Design the piece that tells a swivelling drive unit it has turned 100° and stops it solidly at 115°, either way. It hangs under a slewing ring. Heights run down from the ring's underside, and angles from straight back.

The ring offers M6 threads at 0° and ±45° and two 8 mm dowels at ±33.75°, all on a 75 mm radius. The dowels stand out 5.7 mm, and their spacing varies slightly from ring to ring. Two 12 mm inductive sensors with 2 mm range face up at ±154.4°, radius 82 mm, 7 mm down. An aluminium stop has radial flanks at ±169.4°, from radius 64 mm outward, with its top 1 mm down. Room: radius 62 to 89 mm, 8 mm deep. The stop must take 623 N m. Indoors, dusty. 200 a year.

One flat arc can do both jobs, because the sensors and the stop lie on the same track. I make it of C45, which an inductive sensor reads well. The outline is laser cut, the holes and slot are milled larger by twice the zinc's thickness, so that they fit once the piece is zinc plated.

The arc runs from radius 63 to 87 mm and spans 54.4° each side. Its ends therefore reach a sensor's centre at 154.4 − 54.4 = 100° and the stop at 115°. At 6 mm thick it passes 1 mm from the sensors and overlaps the stop by 5 mm. With 3 mm corners, 18 mm of each end bears: 623 / 0.075 = 8.3 kN on 90 mm² is 92 MPa, which the aluminium can take.

One dowel has a round 8.02 mm hole. The other has a slot 9 mm long that points at the first, so it absorbs the spacing error. Three countersunk screws keep their heads out of the sensors' gap.

The part in build123d (millimetres):

```python
"""Limit cam. Trips the two sensors; further on, its end meets the aluminium stop.

z points up from the cam's lower face, so the ring's underside is at z = 6; straight back is +y.
"""

import math
from build123d import *

def circle_of(pitch_d, count, first=0):
    """Evenly spaced places on a pitch circle."""
    turns = [math.radians(first + 360 * k / count) for k in range(count)]
    return [(pitch_d / 2 * math.cos(t), pitch_d / 2 * math.sin(t)) for t in turns]


def either_side(*spots):
    return [(side * x, y) for side in (1, -1) for x, y in spots]


TIGHT = 0.01  # clearance on each side of a dowel
CLEAR = {2.5: 2.9, 3: 3.4, 4: 4.5, 5: 5.5, 6: 6.6, 8: 9}  # ISO 273 medium
COUNTERSINK = {3: 6.72, 4: 8.96, 6: 13.44}  # for ISO 10642
SENSORS = either_side((35.5, -74))
VEHICLE_PCD = 150
CAM_SCREW, CAM_SCREWS = 6, circle_of(VEHICLE_PCD, 8)[1:4]
CAM_DOWELS = circle_of(VEHICLE_PCD, 32)[5:12:6]
CAM_DOWEL_D = 8
CAM_DOWEL_FIT, CAM_SLOT_L = CAM_DOWEL_D + 2 * TIGHT, 9  # the second dowel stands in a slot that points at the first
SWIVEL_LIMIT = 100
CAM_IN_R, CAM_OUT_R, CAM_T, CAM_CORNER = 63, 87, 6, 3
CAM_HALF = 180 - SWIVEL_LIMIT - math.degrees(math.atan2(SENSORS[0][0], -SENSORS[0][1]))
ABOVE, BELOW = (Align.CENTER, Align.CENTER, Align.MIN), (Align.CENTER, Align.CENTER, Align.MAX)


def polar(r, angle):
    return Vector(r * math.cos(angle), r * math.sin(angle))


def facing(z, way=1):
    """The plane of a face across z that looks along way, with x and y as in the piece or y reversed."""
    return Plane((0, 0, z), x_dir=(1, 0, 0), z_dir=(0, 0, way))


def holes(plane, spots, d, depth, lead=0, far_lead=0):
    """Holes into a face, with a lead-in at the mouth and, if they go through, at the far end."""
    way = -1 if plane.z_dir.Z < -0.5 else 1
    with Locations(plane), Locations(*[(x, way * y) for x, y in spots]):
        Cylinder(d / 2, depth, align=BELOW, mode=Mode.SUBTRACT)
        if lead:
            Cone(d / 2, d / 2 + lead, lead, align=BELOW, mode=Mode.SUBTRACT)
        if far_lead:
            with Locations((0, 0, -depth)):
                Cone(d / 2 + far_lead, d / 2, far_lead, align=ABOVE, mode=Mode.SUBTRACT)


def countersunk(plane, spots, size, depth):
    holes(plane, spots, CLEAR[size], depth, (COUNTERSINK[size] - CLEAR[size]) / 2)


def sector(radius, middle, half):
    """A wedge from the axis that reaches past radius, half degrees to each side of middle."""
    return [(0, 0), *[polar(2 * radius, math.radians(middle + a)) for a in (-half, 0, half)]]


def cam_outline():
    with BuildSketch() as outline:
        Circle(CAM_OUT_R)
        Circle(CAM_IN_R, mode=Mode.SUBTRACT)
        Polygon(*sector(CAM_OUT_R, 90, CAM_HALF), align=None, mode=Mode.INTERSECT)
        fillet(outline.vertices(), CAM_CORNER)
    return outline.sketch


def cam_slot():
    with BuildSketch() as slot:
        with Locations(CAM_DOWELS[1]):
            SlotOverall(CAM_SLOT_L, CAM_DOWEL_FIT)
    return slot.sketch


with BuildPart() as cam:
    extrude(cam_outline(), amount=CAM_T)
    countersunk(facing(0, -1), CAM_SCREWS, CAM_SCREW, CAM_T)
    holes(facing(0, -1), CAM_DOWELS[:1], CAM_DOWEL_FIT, CAM_T)
    extrude(cam_slot(), amount=CAM_T, mode=Mode.SUBTRACT)

result = cam.part
```
